The working gap of a motor's holding brake is 0.3 mm and must come out within 0.05 mm on every motor, although brakes and bearings vary by a few tenths. The gap depends on how far the brake's hub stands from the front bearing, and this part sets that distance.

From the rear face of the bearing's inner ring, the hub's front face lies 12 mm back on a nominal motor. Shim rings, 40 × 50 mm and from 0.1 to 0.9 mm thick, are at hand for fitting beside the part. The shaft is 40 mm there. The inner ring's shoulder is 52.6 mm across; the hub is 42 mm inside and 55 outside. The brake's magnet stands still round all this, with a bore of 56 mm.

The part turns with the shaft and passes on the bearings' 140 N preload. 3,000 a year.

Grinding each spacer to measure would be slow, so the spacer is one fixed length and a shim does the fitting. At 11.5 mm it leaves 0.5 mm for a nominal shim, the middle of the range, and the gap can be corrected by 0.4 mm either way.

The outside is 49 mm. That stays on the inner ring's shoulder and 3.5 mm clear of the standing magnet all round. The bore of 40.1 mm slides over the shaft. On the hub's side, the contact runs from 42 mm out to the edge chamfer, about 440 mm², so 140 N is only 0.3 MPa.

It is turned from 11SMnPb30 tube, which leaves little to bore out, and oiled. All edges have 0.4 mm chamfers, so that no burr can hold the faces apart.

CAD program (CadQuery, mm):

```python
"""Brake spacer."""

import cadquery as cq

JOURNAL_D = 40
BRAKE_SPACER_D = 49
BRAKE_SPACER_L = 11.5


def ring(bore, d, length, edge=0.4):
    return (
        cq.Workplane("XY")
        .circle(d / 2)
        .circle(bore / 2)
        .extrude(length)
        .faces("<Z or >Z")
        .edges()
        .chamfer(edge)
    )


BRAKE_SPACER = (JOURNAL_D + 0.1, BRAKE_SPACER_D, BRAKE_SPACER_L)

result = ring(*BRAKE_SPACER)
```
